- Houses the board that a drone's battery plugs into from above. 30,000 a year.
- Datum: centre of the crossbeam's top face, x across the aircraft. The beam is 40 mm wide and drilled for M5 at x ±45.
- Board: 170 × 46 × 2.4 mm, underside at height 9, screw holes at x ±34, y ±17.
- Heavy leads leave at both ends, centred at y ±12, height 22.6, through 5 mm rubber seals whose inner faces lie at x ±92.7.
- A lid with a flat gasket closes the top, screwed at x ±89, y ±23.
- Board and lid are held by 2.9 × 9.5 mm tapping screws.
- The battery's underside passes at height 49.6.
- Each end carries 120 A at 52 V, so the plastic must not feed a flame.
- Vibration and hose-down; any water that enters must get out.

With 120 A at each end, a loose lug can glow, so the box is moulded in flame-retardant glass-filled nylon rather than plain nylon.

It is 200 × 56 mm, which takes the board and a seal at each end, and 30 mm high, so the rim stands above the lead holes. Both ends are open from height 9 upward, 38 mm wide. Board, leads and seals can then be laid in from above, and no stiff cable has to be threaded.

Four posts carry the board at height 9. Beneath it there is room for the heads of the two M5 bolts that hold the box to the beam. The lid's four screw bosses grow out of the long walls, outside the board's ends, and are cored from below to keep them from sinking. Four 5 mm holes drain the floor. Surface tension can hold 4 × 0.072 / (1000 × 9.81 × 0.005) = 0.006 m of water over such a hole, and the live board lies 9 mm above its mouth; a 2.5 mm hole could hold 12 mm, and wet the board. At x ±76, y ±22 the holes just clear the rounded corners between floor and walls, and open beside the beam: they reach only 0.5 mm over its edge, which is rounded off there.

The part in CadQuery (millimetres):

```python
"""Power box."""

import math
import cadquery as cq

DRAFT = 1.5
WALL = 2  # mouldings and small castings
INSIDE_R, OUTSIDE_R = WALL / 2, 1.5 * WALL  # where a moulding's walls meet
CLEAR = {3: 3.4, 4: 4.5, 5: 5.5, 6: 6.6, 8: 8.4}  # ISO 273 clearance holes
SIDES = (1, -1)
CROSS_HOLE_X = 45
POWER_BOARD_LIFT = 9
POWER_BOX = (200, 56, 30)
POWER_SCREWS = [(s * 34, t * 17) for s in SIDES for t in SIDES]
POWER_LID_SCREWS = [(s * 89, t * 23) for s in SIDES for t in SIDES]
POWER_WINDOW = 38


def tan(angle):
    return math.tan(math.radians(angle))


def posts(spots, d, start, end, draft=DRAFT):
    """A pattern of round bosses, or cored holes, d across at start."""
    length = abs(end - start)
    top = d / 2 - length * tan(draft)
    way = cq.Vector(0, 0, 1 if end > start else -1)
    post = cq.Solid.makeCone(d / 2, top, length, cq.Vector(0, 0, start), way)
    return cq.Workplane("XY").pushPoints(spots).eachpoint(post)


def power_room():
    """The box's inside at its rim; the lid's four screw bosses grow out of the long walls."""
    w, d, r = POWER_BOX[0] - 2 * WALL, POWER_BOX[1] - 2 * WALL, 3
    return (
        cq.Sketch()
        .rect(w, d)
        .push(POWER_LID_SCREWS)
        .rect(2 * r, 2 * r, mode="s")
        .reset()
        .vertices(">>Y[1] or <<Y[1]")
        .fillet(r - 0.2)
        .reset()
        .vertices("(<Y or >Y) exc (<X or >X)")
        .fillet(1.6)
        .reset()
        .vertices("<X or >X")
        .fillet(3)
        .reset()
    )


w, d, h = POWER_BOX
rim = cq.Workplane(cq.Plane(origin=(0, 0, h), xDir=(1, 0, 0), normal=(0, 0, -1)))  # looks down into the box

box = (
    rim.placeSketch(cq.Sketch().rect(w, d).vertices().fillet(5).reset())
    .extrude(h, taper=1)
    .faces("<Z")
    .edges()
    .fillet(OUTSIDE_R)
)
room = rim.placeSketch(power_room()).extrude(h - WALL, taper=1, combine=False)
box = box.cut(room).union(posts(POWER_SCREWS, 7, WALL, POWER_BOARD_LIFT, draft=1))

# the floor's edges: along the walls and round the board's posts
box = box.faces("|Z").faces(">Z[1]").edges().fillet(INSIDE_R)

for spots, top in ((POWER_SCREWS, POWER_BOARD_LIFT), (POWER_LID_SCREWS, h)):
    box = box.cut(posts(spots, 2.35, top, top - 8.2, draft=0.6))
box = box.cut(posts(POWER_LID_SCREWS, 3.8, 0, h - 10.5, draft=1))

# the battery leads leave at both ends
window = rim.rect(w + 20, POWER_WINDOW).extrude(h - POWER_BOARD_LIFT, taper=DRAFT, combine=False)
box = box.cut(window)

# drains, too wide to hold water up to the board
box = box.cut(posts([(s * 76, t * 22) for s in SIDES for t in SIDES], 5, WALL, 0))
box = box.cut(posts([(s * CROSS_HOLE_X, 0) for s in SIDES], CLEAR[5] + 0.1, WALL, 0))

result = box
```
